A carriage runs along a welded steel bed. If it overshoots its range, an inductive switch under the carriage must cut the drive. This part is the target that the switch sees, one at each end of the bed.

- Datum: the inner side face of a 100 × 150 mm bed beam, and the beam's top. The beam's corners have an 8 mm radius.
- Switch: M18, pointing down, axis 75 mm from the face, sensing end 27 mm above the beam's top. It detects steel at up to 8 mm.
- The signal must hold from 10 mm to 75 mm past the range, where the end buffers are fully squashed.
- Guide blocks pass on the beam's side of the face: 16 mm from it up to 45 mm above the beam's top, and flush with it higher up.
- No load; paint mist and wash water.
- 200 a year.

The switch sits out in the open beside the beam, so the target has to rise from the beam's side and reach across. One bend does both. The part is S235 sheet, laser cut and folded to an angle. An inductive switch sees steel at its full range, and steel can be welded straight to the beam.

The upright is 100 mm high overall. Below the beam's rounded corner, 69 mm of it lie against the side, which leaves a long weld, and the top stands 23 mm above the beam. That puts it 4 mm under the switch, half the sensing range, so some error in either direction does no harm.

The top leg reaches 95 mm from the face, 11 mm past the far side of the M18 body. Along the rail the flag is 90 mm long. If it starts 10 mm past the range it ends at 100 mm, so the signal holds with the buffers squashed. At 4 mm thick it stays flat without a rib.

CAD program (CadQuery, mm):

```python
"""Switch flag. x = 0 is the beam's inner side face; z = 0 is the flag's lower edge, 77 mm below the beam's top."""

import cadquery as cq

# bent sheet: inside radius, and the corners of its middle line
THICK, RADIUS, WIDTH = 4, 4, 90
PATH = [(2, 0), (2, 98), (95, 98)]

(bend_x, bottom), (_, bend_z), (end, _) = PATH
half = THICK / 2

cam = (
    cq.Workplane("XZ", origin=(0, WIDTH / 2, 0))
    .polyline([
        (bend_x - half, bottom),
        (bend_x + half, bottom),
        (bend_x + half, bend_z - half),
        (end, bend_z - half),
        (end, bend_z + half),
        (bend_x - half, bend_z + half),
    ])
    .close()
    .extrude(WIDTH)
    .edges(cq.selectors.NearestToPointSelector((bend_x + half, 0, bend_z - half)))
    .fillet(RADIUS)
    .edges(cq.selectors.NearestToPointSelector((bend_x - half, 0, bend_z + half)))
    .fillet(RADIUS + THICK)
)

result = cam
```
